Design the fixed foot of a robot arm for paint booths. Heights are from the stand's top, positions from the upright turning axis, y forward.

- Stand: four M16 bolts on a 260 mm square; 10 mm dowels at (102, 136) and (-136, -102).
- Reducer output, facing down at 114 mm: 118 mm pilot, 6 mm long; nine M10 threads in three groups 120° apart, one at 30 mm radius and two at 48, 13° to either side of it.
- Turret, turning ±170°: underside at 166 mm, with a groove 12.7 wide and 5.5 deep at 151 mm mean radius, open on its inner side to the turret's hollow. A stop screw 30 mm across hangs to 146 mm, at 212 mm radius, straight ahead when the axis stands at zero.
- Cables: a 20 mm bundle rolls round the axis at 120 mm radius. Its connector plate, 202 × 139 mm, faces rearward at y = -245.
- Grease: spent grease comes out at the middle of the reducer's output, and goes through an 8 mm tube with M10x1 fittings to an M10x1 plug on the right-hand side.

Peak loads are 1,100 N m tipping and 1,029 N m twisting. Mass matters little, price much. 1,000 a year.

The foot must be stiff and cheap and never moves, so it is grey iron, sand cast upright round two cores.

A pedestal in the middle carries the reducer. It is 140 mm across with a 122 mm bore: 1,100 N m over a section modulus of 114,000 mm³ gives about 10 MPa. It is open below, so the nine bolts go in from underneath, through a 16 mm wall.

Round it stands a drum with a 294 mm bore. That leaves a ring 77 mm wide for the cables to roll in. The drum's rim ends at 170 mm, so it enters the turret's groove by 4 mm and keeps mist out without touching. Solvent vapour still gets in there and through the 8 mm drain, to live connectors. As drawn, the foot is only for paints and cleaners that form no explosive vapour. No change to the foot alone cures this: the brief gives it no clean air, the groove opens to the turret's hollow, and the arm's motors and the outer halves of the connectors stand in the same vapour. The lead engineer must choose before the arm is sold. Either it is kept to such paints and cleaners, and its rating plate and manual say so, or the whole arm is built and certified for explosive vapour. For that, the gap and the drain must be closed, and the inside of foot and turret purged and kept under pressure with clean air. Power may come on only after the purge, and must go off if the pressure fails. The motors and the outer connectors need protection of their own.

A box at the rear takes the connector plate on eight M5. On top of it a rib 24 mm wide meets the stop screw at about 173°, which leaves room for a pad on each flank. The foot is 300 mm square and 20 mm thick. The foot, the seats, the top of the drum's rim and the connector face are milled. The rim has only 1.5 mm above it in the groove, and as cast it could stand 2 mm too high.

The model, in build123d:

```python
"""Base."""

import math
from collections import namedtuple
from functools import cache
from build123d import *

DRAFT, SPOTFACE = 1.5, 2
NOTCH_W = 4.76  # two notches across each joint line up on a key when the axis stands at zero
PITCH = {3: 0.5, 4: 0.7, 5: 0.8, 6: 1, 8: 1.25, 10: 1.5, 20: 2.5}
CLEAR = {3: 3.4, 4: 4.5, 5: 5.5, 6: 6.6, 8: 9, 10: 11}
WASHER_SEAT = {8: 17, 10: 19}
MIDDLE = [(0, 0)]
CUT = Mode.SUBTRACT


def xy(z, x=0, y=0):
    return Plane((x, y, z), (1, 0, 0), (0, 0, 1))


def xz(y, x=0, z=0):
    """Looks to the rear."""
    return Plane((x, y, z), (1, 0, 0), (0, -1, 0))


def ahead(y, x=0, z=0):
    return Plane((x, y, z), (1, 0, 0), (0, 1, 0))


def leftward(x, y=0, z=0):
    return Plane((x, y, z), (0, 1, 0), (-1, 0, 0))


def polar(radius, angle):
    return radius * math.cos(math.radians(angle)), radius * math.sin(math.radians(angle))


def grid(us, vs):
    return [(u, v) for u in us for v in vs]


def oblong(u0, u1, v0, v1, radius=0):
    return [(u0, v0, radius), (u1, v0, radius), (u1, v1, radius), (u0, v1, radius)]


def outline(corners):
    """A sketch through corners (u, v) or (u, v, radius)."""
    if not isinstance(corners, list):
        return corners
    points = [c[:2] for c in corners]
    turn = sum(a[0] * b[1] - b[0] * a[1] for a, b in zip(points, points[1:] + points[:1]))
    with BuildSketch() as sketch:
        Polygon(*points[::1 if turn > 0 else -1], align=None)
        for u, v, radius in (c for c in corners if len(c) > 2 and c[2]):
            fillet(sketch.vertices().sort_by_distance((u, v, 0))[0], radius)
    return sketch.sketch


def stadium(u0, u1, width):
    with BuildSketch() as sketch:
        with Locations(((u0 + u1) / 2, 0)):
            SlotCenterToCenter(u1 - u0, width)
    return sketch.sketch


def prism(plane, corners, height, draft=0, edge=0, mode=Mode.ADD):
    """Extrudes an outline from a plane, with draft and a rounded far edge."""
    way = plane.z_dir * math.copysign(1, height)
    face = plane * outline(corners).face()
    with BuildPart() as body:
        extrude(face if face.normal_at().dot(way) > 0 else -face, abs(height), taper=draft)
        if edge:
            fillet(body.faces().sort_by(Axis(plane.origin, way))[-1].edges(), edge)
    add(body.part, mode=mode)


def turned(profile, plane=Plane.XY, mode=Mode.ADD, arc=360):
    """Revolves corners (radius, height) about a plane's normal."""
    section = Plane(plane.origin, plane.x_dir, -plane.y_dir) * outline(profile).face()
    revolve(section, Axis(plane.origin, plane.z_dir), arc, mode=mode)


Feature = namedtuple("Feature", "kind points way d depth pitch lead")


def feature(kind, plane, spots, d, depth, side=1, pitch=0, lead=0):
    return Feature(kind, [plane.from_local_coords((u, v, 0)) for u, v in spots], plane.z_dir * side, d, depth, pitch, lead)


def seat(plane, d, depth, side=1, lead=0.8):
    """An H7 bore with a lead-in."""
    return feature("seat", plane, MIDDLE, d, depth, side, lead=lead)


def recess(plane, d, depth, side=1):
    return feature("recess", plane, MIDDLE, d, depth, side)


def spotfaced(plane, spots, d, depth, side=1):
    return feature("spotface", plane, spots, d, depth, side)


def drilled(plane, spots, d, depth, side=1):
    return feature("drill", plane, spots, d, depth, side)


def reamed(plane, spots, d, depth, side=1, lead=0.5, through=False):
    return feature("ream through" if through else "ream", plane, spots, d, depth, side, lead=lead)


def notched(plane, angle, inner, outer, depth, side=1):
    """A radial zero notch; inner and outer are the radii of its two centres."""
    return feature("slot", plane, [polar(outer, angle), polar(inner, angle)], NOTCH_W, depth, side)


def tapped(plane, spots, size, depth, side=1, pitch=0, through=False):
    return feature("tap through" if through else "tap", plane, spots, size, depth, side, pitch or PITCH[size])


def cutter(f):
    """What one hole of a feature takes away, below z = 0."""
    r, floor = f.d / 2, -f.depth
    profile = [(0, 0), (r + f.lead, 0), (r, -f.lead)] if f.lead else [(0, 0), (r, 0)]
    profile += [(r, floor)]
    if f.kind == "tap":  # the tap drill runs on for three pitches
        core = r - f.pitch / 2
        profile += [(core, floor), (core, floor - 3 * f.pitch)]
        floor -= 3 * f.pitch + core * math.tan(math.radians(20))
    if f.kind == "ream":  # the drill runs on past the reamer
        profile += [(r - 0.1, floor), (r - 0.1, floor - 0.6)]
        floor -= 0.6 + (r - 0.1) * math.tan(math.radians(20))
    with BuildPart() as tool:
        turned(profile + [(0, floor)])
    return tool.part


def over(f, lift=0, frame=Location()):
    """The places of the screws of a feature, with their heads lift above it."""
    return [frame * Plane(p + f.way * lift, z_dir=f.way).location for p in f.points]


def machine(features):
    for f in features.values():
        if f.kind == "slot":
            start, end = f.points
            prism(Plane(start, end - start, f.way), stadium(0, (end - start).length, f.d), -f.depth, mode=CUT)
        else:
            tool = cutter(f)
            add([place * tool for place in over(f)], mode=CUT)


S_DRIVE = xy(222)
CASE_Z = 56
CARRIER_PILOT = 6
CRANK_ANGLES = (30, 150, 270)
Reducer = namedtuple("Reducer", "spigot flange flange_t circle screw body body_l carrier race face bolt group teeth pins gear_z")
RV42 = Reducer(136, 159, 24, 148, 6, 134, 42, 118, 108, 52, 10, [(48, -13), (48, 13), (30, 0)], 36, 40, 38)


def carrier_spots(rv):
    return [polar(radius, crank + 60 + angle) for crank in CRANK_ANGLES for radius, angle in rv.group]


def carrier_seats(axis, plane, rv, wall):
    """The link that a reducer's carrier is bolted to, through a wall."""
    face = plane.offset(CASE_Z + rv.face)
    return {
        f"{axis} carrier seat": seat(face.offset(-CARRIER_PILOT), rv.carrier, CARRIER_PILOT, -1, lead=1),
        f"{axis} grease pocket": recess(face, 30, 8, -1),
        f"{axis} bolt seats": spotfaced(face.offset(wall + SPOTFACE), carrier_spots(rv), WASHER_SEAT[rv.bolt], SPOTFACE),
        f"{axis} carrier bolts": drilled(face.offset(wall), carrier_spots(rv), CLEAR[rv.bolt], wall)}


TRUNK_CLIP = 20


def clip_eye(d):
    """The middle of a P-clip's loop, from its screw."""
    return Vector(-d / 2 - 8, 0, d / 2 + 2)


FOOT, FOOT_T, ANCHOR_PITCH, ANCHOR_D = 300, 20, 260, 18
DRUM_R, DRUM_BORE, BASE_TOP, FLOOR_T = 159, 147, 170, 16
PEDESTAL_TOP = S_DRIVE.origin.Z - CASE_Z - RV42.face + CARRIER_PILOT
PEDESTAL_R, PEDESTAL_BORE, CARRIER_WALL = 70, 61, 16
BOX_HALF, BOX_REAR, BOX_TOP = 102, -245, 142
BOX_OPENING = oblong(-86, 86, FLOOR_T, 126, 10)
STOP_R = 212
RIB_HALF = 12
RIB_TOP = 163
S_DOWN = Plane(S_DRIVE.origin, (0, -1, 0), (0, 0, -1))
S_OUTLET, S_EXHAUST, EXHAUST_WALL = xz(-PEDESTAL_R, 0, PEDESTAL_TOP - 12), leftward(BOX_OPENING[1][0], -140, PEDESTAL_TOP - 12), 17
DRAIN = ahead(DRUM_R, 0, FLOOR_T + 5)
LOOP_R = 120  # the harness rolls round the pedestal at this radius
FLOOR_CLIP = Plane((*polar(LOOP_R + clip_eye(TRUNK_CLIP).X, 205), FLOOR_T), (*polar(-1, 205), 0), (0, 0, 1))
EARTH_BOSS, EARTH_SEAT = [(0, SPOTFACE), (6.5, SPOTFACE), (7.5, -8), (0, -8)], 16  # faced bare for a ring terminal
BASE_EARTH = xy(FLOOR_T + 6, 78, -80)
PLATE_SPOTS = grid((-93, 93), (12, 71, 130)) + grid((0,), (8, 134))
ANCHOR_SPOTS = grid(*[(-ANCHOR_PITCH / 2, ANCHOR_PITCH / 2)] * 2)
BASE_CUTS = {
    **carrier_seats("S", S_DOWN, RV42, CARRIER_WALL),
    "anchor seats": spotfaced(xy(FOOT_T), ANCHOR_SPOTS, 32, SPOTFACE),
    "anchor holes": drilled(xy(FOOT_T), ANCHOR_SPOTS, ANCHOR_D, FOOT_T),
    "locating holes": reamed(Plane.XY, [(102, 136), (-136, -102)], 10, FOOT_T, -1, through=True),  # H7, for the stand's two dowels
    "S notch": notched(xy(RIB_TOP), 270, 178, 192, 3),
    "drain": drilled(DRAIN, MIDDLE, 8, DRUM_R - DRUM_BORE + 6),
    "grease exhaust": tapped(S_EXHAUST.offset(-EXHAUST_WALL), MIDDLE, 10, EXHAUST_WALL, -1, pitch=1, through=True),
    "clip screw": tapped(FLOOR_CLIP.offset(-FLOOR_T), MIDDLE, 6, FLOOR_T, -1, through=True),
    "earth seat": spotfaced(BASE_EARTH.offset(SPOTFACE), MIDDLE, EARTH_SEAT, SPOTFACE),
    "earth screw": tapped(BASE_EARTH.offset(-BASE_EARTH.origin.Z), MIDDLE, 5, BASE_EARTH.origin.Z, -1, through=True),
    "plate screws": tapped(xz(BOX_REAR), PLATE_SPOTS, 5, 11),
    "grease outlet": tapped(S_OUTLET, MIDDLE, 10, 11, pitch=1),
    "grease way": drilled(S_OUTLET, MIDDLE, 5, 55.5)}


@cache
def base_skin():
    with BuildPart() as skin:
        prism(Plane.XY, oblong(-FOOT / 2, FOOT / 2, -FOOT / 2, FOOT / 2, 20), FOOT_T, DRAFT, 2)
        turned([(0, 0), (DRUM_R, 0), (DRUM_R - 4, BASE_TOP, 2), (0, BASE_TOP)])
        prism(xz(BOX_REAR), [(-BOX_HALF - 3, 0), (BOX_HALF + 3, 0), (BOX_HALF, BOX_TOP, 8), (-BOX_HALF, BOX_TOP, 8)], -140)
        prism(xy(BOX_TOP), oblong(-RIB_HALF, RIB_HALF, -STOP_R - 24, -DRUM_BORE), RIB_TOP - BOX_TOP, DRAFT, 2)  # stop rib
    return skin.part


@cache
def base_rooms():
    with BuildPart() as rooms:
        turned([(PEDESTAL_R, FLOOR_T, 6), (DRUM_BORE, FLOOR_T, 6), (DRUM_BORE, BASE_TOP + 5), (0, BASE_TOP + 5), (0, PEDESTAL_TOP), (PEDESTAL_R, PEDESTAL_TOP, 2)])
        prism(xz(BOX_REAR - 5), BOX_OPENING, -150)
        ceiling = PEDESTAL_TOP - CARRIER_PILOT - CARRIER_WALL - SPOTFACE
        turned([(0, -5), (PEDESTAL_BORE, -5), (PEDESTAL_BORE, ceiling, 3), (0, ceiling)])
        turned(EARTH_BOSS, BASE_EARTH, CUT)
    return rooms.part


with BuildPart() as base:
    add(base_skin())
    add(base_rooms(), mode=CUT)
    machine(BASE_CUTS)

result = base.part
```
